People step on the plastic deck beside a field machine's engine, and this bracket carries the deck's front end on each side. Take the machine's middle plane and the ground as datums. The frame rail's outer face is 160 mm out, from 570 to 610 mm high, and the rail's corners are rounded to 8 mm. A 30 mm square cross arm runs from 220 to 380 mm out, its top at 692 mm, and lies against the bracket's front face. Two 20 mm square bearers, 240 and 318 mm out and centred 681 mm high, end on its rear face. An 800 N foot may stand 368 mm out. The need is 300 a year, for wet and muddy use.

A flat 6 mm plate of S235, standing across the machine, does the job with no bend. It is laser-cut, and turned round it serves the other side.

Its root is 32 mm high, so it fits the rail's 40 mm face with 4 mm above and below for weld. The rail's rounded corners leave a gap of 1.1 mm at the root's top and bottom ends, which the weld must fill. The foot stands 208 mm out from the rail: 800 × 208 = 166 N m on 6 × 32² / 6 = 1,024 mm³ gives 163 MPa. At 4 mm thickness it would be 244 MPa, above yield.

From the root the plate rises outward to a level top edge between 215 and 330 mm out, and tapers to 28 mm high at its tip. That backs the cross arm over 110 mm and gives both bearers a face to end on. Its top edge, at 688 mm, stays 4 mm under the cross arm's top, clear of the deck.

The part in CadQuery (millimetres):

```python
"""Front deck stay, drawn lying flat: x runs out from the machine's middle plane, y up from the ground."""

import cadquery as cq


def outline_plate(t, points):
    """A flat piece from z = 0 to t, through (x, y) or (x, y, corner radius)."""
    part = cq.Workplane("XY").polyline([p[:2] for p in points]).close().extrude(t)
    for p in points:
        if len(p) > 2:
            x, y, radius = p
            corner = cq.selectors.NearestToPointSelector((x, y, t / 2))
            part = part.edges("|Z").edges(corner).fillet(radius)
    return part


def make_front_deck_stay():
    return outline_plate(6, [(160, 574), (160, 606), (215, 650, 10), (215, 688, 3), (330, 688, 3), (330, 660, 6), (200, 574, 20)])


result = make_front_deck_stay()
```
